On a folding farm drone, this piece receives the root of a side arm when the arm is open. Datum: the arm's axis at the seat's outer face, x outward. The seat sits between two body ears, 48 mm apart at x = 0 and closing by 0.6° a side inward; a web joins them at y = −24.2, and the body's wall comes to within 38 mm inboard, at the corner away from the pivot. Three M4 screws come through each ear at (x, y) = (−15, −17), (−32, −17) and (−32, 4). The arm, 40 mm in diameter, swings in from the +y side about a pivot at (−14, 28). Its root collar ends at x = −8 and carries a lug, 47 mm wide between the ears, from y = 0.3 to the pivot; inboard of x = −8 the lug keeps beyond y = 17. A sleeve then locks both together: right-hand thread 52 mm across, 5 mm pitch, from x = 7 to 21, the ridge's middle crossing the +z side at x = 9, 14 and 19, and a cone of slope 0.15 from x = 46 to 58, starting at 47.5 mm diameter. Peak thrust puts 147 N m on the root, bending it up. Four motor wires, an 11 mm bundle, pass inward. The seat is hosed down, and 12,000 are needed a year.

The arm has to swing in sideways, so the seat can only be half round: a trough of 20.05 mm radius on the side away from the pivot. It carries its half of the thread, and the sleeve closes the other side.

Glass-filled PA6 carries the load and doesn't corrode, and 12,000 a year pays for a mould with slides. The shell is 3.7 mm thick up to the cone. Taken alone it sees 147,000 / 2,590 mm³ = 57 MPa at peak thrust; in use the pivot shares that.

The block behind the shell tapers with the ears, so it seats as it slides in. Six M4 inserts sit in rails on its upper and lower faces, where the ears' screws arrive. Between the rails the block is cored out, which gives the wires their channel and avoids a thick lump. Pockets in the corners between square block and round trough do the same.

The model, in build123d:

```python
"""Side seat."""

import math
from functools import cache
from build123d import *

X = Vector(1, 0, 0)
Z = Vector(0, 0, 1)
SIDES = (1, -1)
CUT = Mode.SUBTRACT
DRAFT, DEEP_DRAFT = 1, 0.6
INSERT_D = 4
SEAT_INSERT_D = 5
INSERT_DEPTH = 7.5
TUBE_D = 40
SEAT_HALF, SEAT_BACK, SHELL_END, SHELL_D = 24, -38, 58, 47.5
COLLAR_BACK = -8
THREAD_D = 52
THREAD_PITCH = 5
THREAD_FROM = 4
THREAD_TIP = 1.6
THREAD_FLANK = 10
WEDGE_FROM = 46
WEDGE_SLOPE = 0.15
SEAT_SCREWS = [(-15, -17), (-32, -17), (-32, 4)]


def tan(degrees):
    return math.tan(math.radians(degrees))


def pin(at, way, d, length, draft=0):
    """A round boss or hole that narrows along way by its draft."""
    plane = Plane(Vector(at), z_dir=way)
    return Solid.make_cone(d / 2, d / 2 - length * tan(draft), length, plane) if draft else Solid.make_cylinder(d / 2, length, plane)


def rect(x0, x1, y0, y1):
    return [(x0, y0), (x1, y0), (x1, y1), (x0, y1)]


def inset(outline, by):
    """The outline moved inward, with sharp corners."""
    points = [Vector(*p) for p in outline]
    edges = [(b - a).normalized() for a, b in zip(points, points[1:] + points[:1])]
    turn = math.copysign(1, sum(a.cross(b).Z for a, b in zip(points, points[1:] + points[:1])))
    inward = [Z.cross(e) * turn for e in edges]
    moved = [p + (m + n) * (by / (1 + m.dot(n))) for p, m, n in zip(points, inward[-1:] + inward, inward)]
    return [(p.X, p.Y) for p in moved]


def slab(outline, z0, z1, draft=0, by=0, plane=Plane.XY):
    """The outline, inset by `by`, extruded from z0 to z1 and narrowing by its draft."""
    near, far = ([plane.from_local_coords((x, y, z)) for x, y in inset(outline, by + abs(z - z0) * tan(draft))] for z in (z0, z1))
    walls = [(near[k - 1], near[k], far[k], far[k - 1]) for k in range(len(near))]
    return Solid(Shell([Face(Wire.make_polygon(corners)) for corners in (near, far, *walls)])).fix()


def turned(profile, axis=Axis.Z, angle=360):
    """A solid of revolution from (radius, place along the axis)."""
    corners = [(r, 0, h) if axis == Axis.Z else (h, r, 0) for r, h in profile]
    return Solid.revolve(Face(Wire.make_polygon(corners)), angle, axis)


def less(body, *tools):
    return Compound(body.cut(*tools).solids())


def common(a, b):
    return Compound((a & b).solids())


def insert_hole(at, way, d=INSERT_D):
    return pin(at, way, d, INSERT_DEPTH)


def seat_wedge(x0, x1, y0, y1, plane=Plane.XY, play=0):
    """The room between two hinge ears, which narrows inward by the slide's draft."""
    high = [SEAT_HALF + play + x * tan(DEEP_DRAFT) for x in (x0, x1)]
    return slab([(x0, -high[0]), (x1, -high[1]), (x1, high[1]), (x0, high[0])], -y0, -y1, plane=Plane(plane.origin, x_dir=plane.x_dir, z_dir=-plane.y_dir))


@cache
def thread_turn(root_r, play=0):
    """One turn of the coarse, right-handed lock thread, standing on a core of radius root_r."""
    crest, start, tip = THREAD_D / 2 + play, THREAD_FROM - THREAD_PITCH, THREAD_TIP / 2 + play
    flank = (crest - root_r) * tan(THREAD_FLANK)
    section = Face(Wire.make_polygon([(start - tip - flank, 0, root_r), (start - tip, 0, crest), (start + tip, 0, crest), (start + tip + flank, 0, root_r)]))
    path = Edge.make_helix(THREAD_PITCH, THREAD_PITCH, crest).moved(Plane((start, 0, 0), x_dir=Z, z_dir=X).location)
    return Solid.sweep(section, Wire([path]), is_frenet=True)


def thread_ridge(root_r, side):
    """The half of the lock thread that a seat or a root collar carries."""
    turn = thread_turn(root_r)
    ridge = common(turn, slab(rect(-20, 20, side * 0.3, side * 30), -30, 30))
    return [ridge.moved(Pos((k + (side < 0)) * THREAD_PITCH, 0, 0)) for k in (1, 2, 3)]


def wedge_r(x):
    return SHELL_D / 2 - (x - WEDGE_FROM) * WEDGE_SLOPE


def half_shell():
    """The trough in which the open arm lies, with its half of the thread."""
    shell = turned([(0, COLLAR_BACK - 3), (SHELL_D / 2, COLLAR_BACK - 3), (SHELL_D / 2, WEDGE_FROM), (wedge_r(SHELL_END), SHELL_END), (0, SHELL_END)], Axis.X)
    return [shell.split(Plane.XZ.offset(0.3), Keep.TOP), *thread_ridge(SHELL_D / 2 - 0.5, -1)]


def trough(half):
    r = TUBE_D / 2 + 0.05
    end = Plane((COLLAR_BACK - 0.2, -r, 0), z_dir=(1, tan(DRAFT), 0))
    rooms = [pin((-12, 0, 0), X, 2 * r, 80), slab(rect(-0.3, 13, -half, half), -12, 70, plane=Plane.YZ)]
    return [room.split(end, Keep.TOP) for room in rooms]


def corner_pocket(side, by=0):
    return less(slab(rect(-9.3, -2.6, -21.6, -8), side * 30, side * 7, DRAFT, by), pin((-20, 0, 0), X, SHELL_D + 0.6 + 2 * by, 40))


def seat_relief():
    """Draft on a seat's front face, and pockets in the corners between its square block and the round trough."""
    return [*map(corner_pocket, SIDES), less(slab([(0, 0), (1, 0), (1, -30), (-30 * tan(DRAFT), -30)], -SEAT_HALF - 0.1, SEAT_HALF + 0.1), pin((-5, 0, 0), X, SHELL_D, 10))]


def shell_blend():
    """Runs the half shell into the face of the seat's block."""
    r, half = SHELL_D / 2, SEAT_HALF - 0.1
    blend = turned([(r - 1, -1), (r + 2.6, -1), (r + 2.6, -0.5), (r + 0.8, 0.6), (r - 0.05, 2.8), (r - 1, 2.8)], Axis.X)
    return common(blend, slab(rect(-2, 4, -half, -0.3), -half, half))


inner = SEAT_HALF - 4.2
with BuildPart() as seat:
    add([seat_wedge(SEAT_BACK, 0, -SEAT_HALF, 11), *half_shell()])
    add(slab([(SEAT_BACK - 1, -30), (SEAT_BACK + 0.6, -30), (SEAT_BACK + 0.1, -0.6), (SEAT_BACK + 0.6, 28), (SEAT_BACK - 1, 28)], -30, 30), mode=CUT)
    add([*trough(SEAT_HALF + 1), *seat_relief()], mode=CUT)
    add(shell_blend())
    # Lead channel, between the rails that carry the inserts
    rails = [slab(rect(x - 4.2, x + 4.2, s * 15, s * 30), 30, -reach, DRAFT, -0.4, Plane.XZ) for x, reach in ((-15, -12.5), (-32, 9)) for s in SIDES]
    add(less(slab(rect(SEAT_BACK - 2, COLLAR_BACK - 3.5, -inner - 0.5, inner + 0.5), -12, inner + 1, DRAFT, plane=Plane.XZ), *rails), mode=CUT)
    add(slab(rect(-20, 0, -15, 15), -12, 14, DRAFT, plane=Plane.XZ), mode=CUT)
    add([insert_hole((x, y, s * SEAT_HALF), -Z * s, SEAT_INSERT_D) for x, y in SEAT_SCREWS for s in SIDES], mode=CUT)
    add([slab(rect(-34.2, -29.8, -12, -1), s * 25, s * 17, DRAFT) for s in SIDES], mode=CUT)

result = seat.part
```
